The middle section of a demolition robot's arm is a welded box, and this part is its upper wall. Lengths run from the elbow pin; the next pin is at 1,610 mm. The two 12 mm side plates are 162 mm apart inside up to 135 mm, close in to 112 mm between 260 and 1,270 mm, and open to 162 mm again from 1,385 mm on, with bends of 36 mm inside radius. The neighbouring arm sections turn in these forks with end radii of 64 and 62 mm. At the end of its travel each also leans an ear, about as wide as its round end, over this wall: 63° above it at the elbow and 72° at the other pin. The upper face of this wall lies 44 mm above the line through the two pins. The lower wall lies 80 mm below, centre to centre, at mid-length. The box bends with up to 20 kN m. A lifting eye, 96 mm long and set lengthwise, stands on the middle of this wall at 560 mm and pulls 11 kN. Dust and falling concrete are normal. Annual quantity 120.

As the upper flange of the box, this plate takes tension or compression along its whole length, so I want it in one piece without holes. It is 8 mm S355, cut flat by laser.

If the two flanges carried all the bending without the sides, each would take 20,000 / 80 = 250 kN. Over 112 × 8 mm that is about 280 MPa, still under yield, and the sides relieve it. The lifting eye bends the plate across its 112 mm span with roughly 70 MPa.

The outline follows the side plates: 162 mm wide at the ends and 112 mm between, with radii of 36 and 48 mm to match the two faces of their bends. So it also sets the sides' spacing when the box is tacked together. It runs from 110 to 1,495 mm, which leaves 19 mm to the leaning ear at the elbow and about 40 mm at the other end.

The part in OpenSCAD (millimetres):

```openscad
// Second arm top. x = 0 is its end at the elbow, 110 mm from the elbow pin.

$fn = 96;

BEND_R = 36;  // inside radius for the side plate's thickness
FORK_IN = 81;
NARROW_OUT = 68;
SIDE_T = 12;
WEB_T = 8;
ARM2_STEPS = [135, 260, 1270, 1385];

start = 110;
end = 1495;
arc_steps = 8;  // facets in each bend

function polar(r, angle, about = [0, 0]) =
    [about.x + r * cos(angle), about.y + r * sin(angle)];

function heading(a, b) = atan2(b.y - a.y, b.x - a.x);

// The arc that rounds corner p = [x, y, radius] on the way from a to b.
function bend(a, p, b) =
    let (
        r = p[2],
        before = heading(a, p),
        turn = heading(p, b) - before,
        side = 90 * sign(turn),
        back = r * tan(abs(turn) / 2),
        centre = polar(r, before + side, polar(-back, before, p))
    )
    [for (i = [0 : arc_steps]) polar(r, before - side + turn * i / arc_steps, centre)];

// The inner face of a side plate, which steps out to a fork at each end.
edge = [
    [0, FORK_IN],
    [ARM2_STEPS[0] - start, FORK_IN, BEND_R],
    [ARM2_STEPS[1] - start, NARROW_OUT - SIDE_T, BEND_R + SIDE_T],
    [ARM2_STEPS[2] - start, NARROW_OUT - SIDE_T, BEND_R + SIDE_T],
    [ARM2_STEPS[3] - start, FORK_IN, BEND_R],
    [end - start, FORK_IN]
];

last = len(edge) - 1;
upper = [
    edge[0],
    for (k = [1 : last - 1]) each bend(edge[k - 1], edge[k], edge[k + 1]),
    edge[last]
];
lower = [for (k = [len(upper) - 1 : -1 : 0]) [upper[k].x, -upper[k].y]];

linear_extrude(height = WEB_T)
    polygon(concat(upper, lower));
```
